This is the soft right-hand half of a robot's front bumper. It touches people and furniture first and passes the touch to a switch strip behind it.

Datum: the floor midway between the drive wheels; x forward, y out to the right, z up.

- Backing: a steel bar, 25 mm high, centred at z 33. Its front face has corners at (241, 86), (208, 178) and (160, 226), rounded to 380, 60 and 60 mm, and ends at (115, 237). Bonding to it is allowed.
- Switch strip: on the bar's face, 14 mm high and 15 mm deep, from the centre to x 150. It closes after 2 mm.
- The robot's shell starts at z 47.6 above and at x 112.4 behind.
- Keep 15 mm off the floor and within x 270.
- The left half meets it at the centre line.
- Wet mopping, shoes and chair legs.
- 3,000 a year.

What touches a guest should be soft, closed against mop water and quick to pass on a push. Foam moulded with its own skin does all three in one piece.

The back follows the steel bar and is bonded to it. A groove, 14 high and 15 deep, takes the switch strip. At the nose only 5 to 8 mm of foam lies ahead of the strip, so a light touch soon uses up its 2 mm of travel. Above and below the groove the foam reaches the bar and bonds there.

The piece fills z 19 to 47, which leaves 0.6 mm under the shell. Its long outer edges are rounded to 6 mm. Toward the rear end it thins over 34 mm. At mid height this cuts its step over the shell from about 22 mm to less than 10, so chair legs catch less behind it. At the centre it stops 0.3 mm short, half the gap to the left piece.

CAD program (CadQuery, mm):

```python
"""Bumper right. Here y points to the robot's left, so the finished piece lies at negative y."""

import math
import cadquery as cq

SEAM = 0.6  # gap between two shells
PLAN = [(251, 0), (244, 90), (227, 160), (205, 204), (169, 238), (115, 255), (30, 261), (-60, 258), (-135, 248), (-196, 225), (-234, 178), (-249, 100), (-254, 0)]
HULL = [(8, -234, 235, 234), (58, -246, 245, 250), (108, -252, 250.5, 258.5), (158, -254, 252, 261), (218, -252.5, 250.5, 259.7), (278, -251, 249, 258), (338, -249.5, 247.5, 256.3)]
BUMPER_X, BUMPER_Z, BUMPER_T = 113, (19, 47), 22
BUMPER_RAMP = 34
STRIP_X, STRIP_H, STRIP_T = 150, 14, 15  # switch strip inside the bumper
STRIP_Z = sum(BUMPER_Z) / 2
BAR_PLAN = [(241, 86, 380), (208, 178, 60), (160, 226, 60), (115, 237)]
BAR_H = 25


def block(x0, x1, y0, y1, z0, z1):
    return cq.Workplane("XY", origin=(x0, y0, z0)).box(x1 - x0, y1 - y0, z1 - z0, centered=False)


def hull(inset=0):
    """All that lies within the outer side wall of the robot's shell; a negative inset enlarges it."""
    nose, tail, half = PLAN[0][0], PLAN[-1][0], max(y for _, y in PLAN)
    ring = PLAN + [(x, -y) for x, y in PLAN[::-1] if y]
    steps = [0]
    for a, b in zip(ring, ring[1:] + ring[:1]):
        steps.append(steps[-1] + math.dist(a, b))
    wires = []
    for z, x0, x1, w in HULL:
        points = [cq.Vector(x0 + inset + (x - tail) / (nose - tail) * (x1 - x0 - 2 * inset), y / half * (w - inset), z) for x, y in ring]
        wires.append(cq.Wire.assembleEdges([cq.Edge.makeSpline(points, periodic=True, parameters=steps)]))
    return cq.Workplane(obj=cq.Solid.makeLoft(wires))


def bar_plan(height):
    """All that lies behind the left half of the bumper bar's outer face, which runs on past the bar's end."""
    corners = [(BAR_PLAN[0][0], 0), *BAR_PLAN]
    plan = cq.Workplane("XY", origin=(0, 0, STRIP_Z - height / 2)).moveTo(0, 0).lineTo(*corners[0])
    for a, b, c in zip(corners, corners[1:], corners[2:]):
        p = cq.Vector(*b[:2])
        u, v = (cq.Vector(*a[:2]) - p).normalized(), (cq.Vector(*c[:2]) - p).normalized()
        reach = b[2] / math.tan(u.getAngle(v) / 2)
        start, end = p + u * reach, p + v * reach
        plan = plan.lineTo(start.x, start.y).tangentArcPoint((end.x, end.y), relative=False)
    knee, end = BAR_PLAN[-2:]
    x, y = 2 * end[0] - knee[0], 2 * end[1] - knee[1]
    return plan.lineTo(x, y).lineTo(0, y).close()


def make_bumper_left():
    """Skinned foam, bonded to the bumper bar over the switch strip, to which it passes a touch. This is the left half, which is mirrored below"""
    bumper = hull(-BUMPER_T).intersect(block(BUMPER_X, 300, SEAM / 2, 300, *BUMPER_Z))
    bumper = bumper.faces("|Z").edges("not %LINE").fillet(6)
    end = bumper.val().BoundingBox().ymax
    ramp = (
        cq.Workplane("XY")
        .polyline([(BUMPER_X - 1, end - 16), (BUMPER_X + BUMPER_RAMP, end - 7), (BUMPER_X + BUMPER_RAMP, end + 5), (BUMPER_X - 1, end + 5)])
        .close()
        .extrude(BUMPER_Z[1] + 1)
    )
    groove = (
        bar_plan(STRIP_H)
        .offset2D(STRIP_T)
        .extrude(STRIP_H)
        .intersect(block(STRIP_X - 2, 300, -300, 300, *BUMPER_Z))
    )  # groove for the switch strip
    return bumper.cut(ramp).cut(bar_plan(2 * BAR_H).extrude(2 * BAR_H)).cut(groove)


result = make_bumper_left().mirror("XZ")
```
